The last section of a demolition arm is a welded box, and this is its left wall. Datum: the root pin; x runs to the tool pin, y up.

- 50 mm pivot tubes cross at (0, 0), (678, 7) and (780, 0).
- Cylinder pins sit in 40 mm boss spigots at (177, -81) and (91, 113). Each cylinder pushes with up to 51 kN, half on this wall.
- Each of these pins is kept by an M8 screw 46 mm from it, at 25° and 270°, into a nut inside.
- 6.35 mm strips close the box. Middle lines: top (17, 19), (45, 50), (500, 50), (780, 28); bottom (0, -28), (215, -36), (300, -67), (748, -30).
- The outer face lies 47 mm from the arm's middle; forks pass at 50.
- Breaker shocks, rubble. 100 a year.

Five bores and two strips fix most of the outline; what remains is how much steel goes round them. I use S355, 6.35 mm. A boss then bears 25.5 kN on 40 × 6.35 mm, 100 MPa.

The edge stands proud of the strips, by about 5 mm along most of the top, a ledge for their fillet welds. With 33 mm round the tool pin, the top ledge would narrow from x = 540 to 2 mm at the nose: that takes a fillet of 1.4 mm throat, and a weld that bears load needs 3. The nose therefore has 36 mm, and the ledge keeps at least 4.5 mm, for a throat of 3.2. The wall's edge swells to a 34 mm radius round the lower cylinder pin and 28 round the upper one, and blends back in long arcs, since a sharp step is where a shaken arm cracks. The root has 44 mm.

Forks pass 3 mm away, so no bead may stand out at the pivot tubes. Their 50.3 mm holes are bevelled 5 mm at 45° on the outer face, and the weld fills the bevel flush.

The plate is laser-cut, with bevels and edges milled. The pin bores are finished in line after welding. Two 9 mm holes take the keeper screws.

The model, in CadQuery:

```python
"""Third arm left side."""

import math
import cadquery as cq


def polar(radius, angle, about=(0, 0)):
    return (about[0] + radius * math.cos(math.radians(angle)), about[1] + radius * math.sin(math.radians(angle)))


class Lug:
    def __init__(self, centre, radius):
        self.centre = centre
        self.radius = radius


T6 = 6.35
WELD_FIT = 0.3  # a spigot in its laser-cut hole
WELD_BEVEL = 5  # at 45 degrees round each pivot tube of the arm; the bead fills it flush
CLEAR = {3: 3.4, 4: 4.5, 5: 5.5, 6: 6.6, 8: 9, 10: 11, 12: 13.5, 16: 17.5}
BOSS_WALL = 5  # of a pin boss, where it passes through a plate
FLAG_REACH = 46
FLAG = {"turret": 270, "trunnion": 270, "lift rod": 260, "elbow": 180, "fold base": 0, "fold rod": 25, "dip base": 140, "wrist": 180, "dip rod": 25, "tilt base": 270}
ARM3 = 780
PIN = 30
TUBE = 50
DIP_PIN, TILT_BASE, ROCKER_PIN = (177, -81), (91, 113), (678, 7)  # on the third arm
# Up to the nose it stands at least 4.5 proud of the top strip, for a fillet of 3 throat
ARM3_OUTLINE = [Lug((0, 0), 44), (88, -54, 80), Lug(DIP_PIN, 34), (285, -76, 250), (600, -56), Lug((ARM3, 0), 36), (660, 46), (500, 58, 400), (205, 58, 120), (138, 84, 30), Lug(TILT_BASE, 28), (34, 62, 60)]


def outline(nodes):
    """The closed wire round corners, rounded corners and lugs, joined by tangent lines."""
    circles = [(n.centre, n.radius) if isinstance(n, Lug) else (n[:2], 0) for n in nodes]
    headings = []
    for (a, ra), (b, rb) in zip(circles, circles[1:] + circles[:1]):
        way = math.atan2(b[1] - a[1], b[0] - a[0]) - math.asin((rb - ra) / math.dist(a, b))
        headings.append(math.degrees(way))
    turns = []
    for k, node in enumerate(nodes):
        before, after = headings[k - 1], headings[k]
        centre, radius = circles[k]
        if isinstance(node, Lug):
            sweep = (after - before) % 360
            turns.append([polar(radius, before - 90 + part * sweep, centre) for part in (0, 0.5, 1)])
        elif len(node) == 3:
            bend = (after - before + 180) % 360 - 180
            half = math.radians(abs(bend)) / 2
            run = node[2] * math.tan(half)
            inward = before + bend / 2 + math.copysign(90, bend)
            turns.append([polar(-run, before, centre), polar(node[2] * (1 / math.cos(half) - 1), inward, centre), polar(run, after, centre)])
        else:
            turns.append([centre])
    profile = cq.Workplane("XY").moveTo(*turns[0][-1])
    for turn in turns[1:] + turns[:1]:
        profile = profile.lineTo(*turn[0])
        if len(turn) == 3:
            profile = profile.threePointArc(turn[1], turn[2])
    return profile.close()


def boss_hole(pin):
    return pin + 2 * BOSS_WALL + WELD_FIT


def flag_screw(pin_at, angle):
    return polar(FLAG_REACH, angle, pin_at)


ARM3_NUTS = [flag_screw(DIP_PIN, FLAG["dip rod"]), flag_screw(TILT_BASE, FLAG["tilt base"])]

side = outline(ARM3_OUTLINE).extrude(T6)

# Holes for pivot tubes, bevelled for the weld on the face that looks outward.
# Seen from below, y is reversed
side = (
    side.faces("<Z")
    .workplane(origin=(0, 0, 0))
    .pushPoints([(x, -y) for x, y in [(0, 0), ROCKER_PIN, (ARM3, 0)]])
    .cskHole(TUBE + WELD_FIT, TUBE + WELD_FIT + 2 * WELD_BEVEL, 90)
)

side = (
    side.faces(">Z")
    .workplane(origin=(0, 0, 0))
    .pushPoints([DIP_PIN, TILT_BASE])
    .hole(boss_hole(PIN))
)
side = (
    side.faces(">Z")
    .workplane(origin=(0, 0, 0))
    .pushPoints(ARM3_NUTS)
    .hole(CLEAR[8])
)

result = side
```
